A drone's battery socket needs a firm seat beside the leg mechanism, and the battery's two leads must be held below it, away from the propellers.

The holder mounts on a vertical plate with two M3 threads, 24 mm apart on a level line. Their midpoint on the plate's face is the datum. The socket is 13 mm wide, 27 high and 24 long, and lies level, parallel to the plate. Its centre is 17 mm below the datum and 23 out. The leads are 6 mm thick and run the same way, one above the other at 6.2 mm pitch, with their middle 65.5 mm below the datum and 23 out. The user presses them in by hand at each battery change.

A hood comes down to 1 mm below the datum. Above that line, stay within 7 mm of the plate. Between 7.5 and 18.5 mm below the datum, the leg's sliding pin and its clip run along the plate and stand up to 2.7 mm out; keep clear of them, or the leg jams. Allow for a 50 N pull along the socket when unplugging. 160 a year.

Socket, leads and plate lie in three places, and one printed piece in PA12 joins them without brackets. The nylon also insulates, and it springs enough for a snap-in hook.

The foot is 5 mm thick, with two screw holes 24 mm apart, and with low screw heads it stays inside the 7 mm under the hood. It ends 6 mm below the datum, 1.5 above the sliding pin's clip. From it a web 14 mm wide and 4.5 thick runs out to the socket. Its top lies 1.5 mm below the datum, so it passes the hood's edge with 0.5 mm to spare. A 50 N pull, 18 mm beyond the foot and 13 below the web's middle, bends the web at about 6 MPa and twists it at about 9.

The sleeve has 1.85 mm walls and 0.3 mm play on the socket, which is glued in. A 4 mm strip hangs from it and carries the hook. The hook's eye takes both leads with 0.6 mm play. Its 5 mm mouth faces down, so the leads go in one after the other from below, and each 6 mm lead must be pressed through and can't fall out. With a mouth toward the plate, that press would work 62 mm below the web's middle: 20 N would bend the web at about 26 MPa, and 37 N would reach the 48 or so at which PA12 breaks. The web couldn't take a free push by hand, nor as hard a pull when a lead is taken out. From below, push and pull work only 18 mm beyond the foot: 20 N bends the web at about 8 MPa, and it takes about 126 N to break it. A tug toward or away from the plate still has the long lever, so the leads must be drawn out straight down.

The model, in CadQuery:

```python
"""Plug holder. Its foot lies on z = 0, the plate's face, with the datum at the origin and y pointing up; the socket's sleeve and the hook under it run along x."""

import cadquery as cq

M3_CLEAR = 3.2
CHEEK_Y = 19
CHEEK_T = 6
PLUG_Y = 45
PLUG_Z = -7
PLUG_W = 13
PLUG_H = 27
HOLDER_Z, HOLDER_L, HOLDER_WALL, HOLDER_SCREW_X, HOLDER_FOOT_T, HOLDER_FOOT_W = 10, 14, 2, 12, 5, 12
PACK_LEAD_D, HOOK_Z, HOOK_PITCH, HOOK_MOUTH = 6, -55.5, 6.2, 5  # the pack's two leads are pressed into a hook, which keeps them out of the propellers
PRINT_PLAY = 0.3
HOLDER_SCREWS = [(HOLDER_SCREW_X, 0), (-HOLDER_SCREW_X, 0)]

reach, sleeve, hook = PLUG_Y - CHEEK_Y - CHEEK_T / 2, PLUG_Z - HOLDER_Z, HOOK_Z - HOLDER_Z
brim, eye = sleeve + PLUG_H / 2 + HOLDER_WALL, PACK_LEAD_D + 2 * PRINT_PLAY

foot = (
    cq.Workplane("XY")
    .slot2D(2 * HOLDER_SCREW_X + HOLDER_FOOT_W, HOLDER_FOOT_W)
    .pushPoints(HOLDER_SCREWS)
    .circle((M3_CLEAR + 0.2) / 2)
    .extrude(HOLDER_FOOT_T)
)
# passes under the hood's skirt
arm = cq.Workplane("XY", origin=(0, -HOLDER_FOOT_W / 2, 0)).box(
    HOLDER_L, brim + HOLDER_FOOT_W / 2, reach, centered=(True, False, False)
)

hook_plane = cq.Workplane("YZ", origin=(0, hook, reach))
web = hook_plane.box(sleeve - hook, 2 * HOLDER_WALL, HOLDER_L, centered=(False, True, True))
hook_body = hook_plane.slot2D(HOOK_PITCH + eye + 2 * HOLDER_WALL, eye + 2 * HOLDER_WALL).extrude(HOLDER_L / 2, both=True)
hook_eye = hook_plane.slot2D(HOOK_PITCH + eye, eye).extrude(HOLDER_L / 2, both=True)
# opens downward, as a press square to the plate could break the web
mouth = hook_plane.center(-eye, 0).box(2 * eye, HOOK_MOUTH, HOLDER_L)

sleeve_plane = cq.Workplane("YZ", origin=(0, sleeve, reach))
sleeve_body = (
    sleeve_plane.box(PLUG_H + 2 * HOLDER_WALL, PLUG_W + 2 * HOLDER_WALL, HOLDER_L)
    .edges("|X")
    .fillet(3)
)
socket = (
    sleeve_plane.box(PLUG_H + PRINT_PLAY, PLUG_W + PRINT_PLAY, HOLDER_L)
    .edges("|X")
    .fillet(1.5)
)

result = (
    web.union(hook_body)
    .cut(hook_eye)
    .cut(mouth)
    .union(sleeve_body)
    .union(arm)
    .cut(socket)
    .union(foot)
)
```
